A small electric gripper, 40 × 27 mm in outline, hangs under a robot's tool flange. Its mounting face has to stand 35 mm below the flange so that its cable can turn in between. Design the piece that joins them.

On the flange side there are four M4 threads, 11 deep, on a 25 mm circle at 45°, a centring ring of 16 mm that stands out by 3.9, and a 4 mm dowel 12.5 from the centre. The gripper is held by two M3 screws from below, 9 mm either side of the centre across its narrow way, which reach 8 into the piece, with a 7 mm centring ring that stands out by 1.4 and a 4 mm dowel, again at 12.5. Both dowels lie on the same side, along the gripper's wide way, and reach 5 into the piece. Gripper and part weigh under 1 kg together and are moved at 3 m/s². The outline should not exceed the gripper's by much. 200 a year.

The load is about 1 kg × 12.8 m/s² = 13 N, so the fits shape this part and strength hardly matters. A solid block of 6061, 40 × 27 × 35, continues the gripper's outline. It is milled from two sides.

Each face has its own centring recess, 16 wide and 4.1 deep above, 7 wide and 1.6 deep below, and a reamed 4 mm hole for the dowel, so the gripper can come off and go back in place.

The four M4 screws pass through the whole block from the gripper's side. Their heads are sunk 4.5, under the mounting face, and M4 × 40 screws then hold in 9.5 of the flange's 11 mm thread. The M3 threads lie between them and are 9 deep.

The narrow outline has its price: the 7.5 mm counterbores leave only 0.9 mm of wall at the long sides. The screws pull on the floor of the counterbore, so that wall carries nothing.

CAD program (build123d, mm):

```python
"""Tool adapter. z = 0 is the face on the robot's flange, and z runs toward the gripper, so that UP here points down on the robot."""

import math
from types import SimpleNamespace as Sizes
from typing import NamedTuple
from build123d import *

PITCH = {3: 0.5, 4: 0.7, 5: 0.8, 6: 1.0}
CLEARANCE = {3: 3.4, 4: 4.5, 5: 5.5, 6: 6.6}
COUNTERBORE = {3: 6.0, 4: 7.5, 5: 9.5, 6: 11.0}
LEAD_IN = 0.5
PLATE_RING = Sizes(d=7, bore=5.5, high=3, recess=1.6)
DOWEL = Sizes(d=4, long=10, slot=5)  # slot: for a second dowel in the same face; here each face has one dowel, in a round hole
TOOL = Sizes(wide=40, deep=27, long=35, circle=25, sunk=4.5)  # tool flange ISO 9409-1-25-4-M4
TOOL_RING = Sizes(d=16, bore=12, high=8, recess=4.1)
GRIPPER = Sizes(long=56, stroke=6, screws=9, seams=(26, 41), socket=(10, 33), plug=10, pinion=5, jaw=(9, 22), proud=2, holes=(12.5, 18.5), tab=Sizes(at=35, long=12, wide=7, proud=4))
UP = (0, 0, 1)
DOWN = (0, 0, -1)


class Holes(NamedTuple):
    """Like holes. at: their mouths; out: the way that they open; kind: drill, tap, port (an extruded hole, tapped), ream, seat (flat, H7), recess (flat),
    slot (a dowel's, milled H7 across), flute (drilled before the outline opens it) or edge (only the lead-in of a bore)."""

    kind: str
    at: list
    out: tuple
    d: float
    depth: float
    through: bool = False
    pitch: float = 0
    counterbore: tuple = ()
    countersink: float = 0
    past_reamer: float = 1  # the drill goes so much deeper
    along: tuple = ()  # the way that a slot runs

    @property
    def drill(self):
        return round(self.d - self.pitch, 2)

    @property
    def drill_depth(self):
        return self.depth + (0 if self.through else self.past_reamer if self.kind == "ream" else 3 * self.pitch)

    def outline(self):
        r, low = self.d / 2, -self.depth
        if self.counterbore:
            points = [(self.counterbore[0] / 2, 0), (self.counterbore[0] / 2, -self.counterbore[1]), (r, -self.counterbore[1])]
        elif self.countersink:
            points = [(self.countersink / 2, 0), (r, r - self.countersink / 2)]
        else:
            points = [(r, 0)]
        points.append((r, low))
        if self.through or self.kind in ("seat", "recess", "port"):
            return [*points, (0, low)]
        core = (self.d - 0.2 if self.kind == "ream" else self.drill) / 2
        if self.kind != "drill" and self.drill_depth > self.depth:
            points += [(core, low), (core, -self.drill_depth)]
        return [*points, (0, -self.drill_depth - (0 if self.d > 25 else core * math.tan(math.radians(31))))]


def tapped(at, out, m, depth, through=False, pitch=0):
    return Holes("tap", at, out, m, depth, through, pitch or PITCH[m])


def clear(at, out, m, depth, sunk=0):
    return Holes("drill", at, out, CLEARANCE[m], depth, True, counterbore=(COUNTERBORE[m], sunk) if sunk else ())


def seat(at, out, d, depth, through=False):
    return Holes("seat", at, out, d, depth, through, countersink=d + 2 * (LEAD_IN if d > 12 else 0.3))


def reamed(at, out, depth):
    return Holes("ream", at, out, DOWEL.d, depth)


def facing(point, out):
    return Plane(origin=point, z_dir=out).location


def turned(outline):
    """A round body about z, from its outline as (radius, z)."""
    with BuildPart() as body:
        with BuildSketch(Plane.XZ):
            with BuildLine():
                Polyline(*outline, close=True)
            make_face()
        revolve(axis=Axis.Z)
    return body.part


def with_holes(builder, *rows):
    """Cuts the holes, and keeps their list and the undrilled shape with the piece for the machinist."""
    undrilled = builder.part
    for row in rows:
        if row.kind == "slot":
            with BuildSketch(*[Plane(origin=point, x_dir=row.along, z_dir=row.out) for point in row.at]) as mouth:
                SlotOverall(DOWEL.slot, row.d)
            extrude(mouth.sketch, -row.depth, dir=row.out, mode=Mode.SUBTRACT)
        else:
            cutter = turned([(0, 0), *row.outline()])
            with Locations(*[facing(point, row.out) for point in row.at]):
                add(cutter, mode=Mode.SUBTRACT)
    builder.part.holes, builder.part.undrilled = rows, undrilled


def circle_of(count, d, *z, start=0.0):
    turns = [math.radians(start + 360 * k / count) for k in range(count)]
    return [(d / 2 * math.cos(a), d / 2 * math.sin(a), *z) for a in turns]


def gripper_screws(z):
    return [(0, side * GRIPPER.screws, z) for side in (-1, 1)]


t = TOOL
with BuildPart() as part:
    with BuildSketch():
        RectangleRounded(t.wide, t.deep, 1)
    extrude(amount=t.long)
    with_holes(
        part,
        clear(circle_of(4, t.circle, t.long, start=45), UP, 4, t.long, t.sunk),
        tapped(gripper_screws(t.long), UP, 3, 9),
        seat([(0, 0, t.long)], UP, PLATE_RING.d, PLATE_RING.recess),
        seat([(0, 0, 0)], DOWN, TOOL_RING.d, TOOL_RING.recess),
        *[reamed([(t.circle / 2, 0, z)], out, DOWEL.long / 2 + extra) for z, out, extra in ((0, DOWN, 1), (t.long, UP, 0))])

result = part.part
```
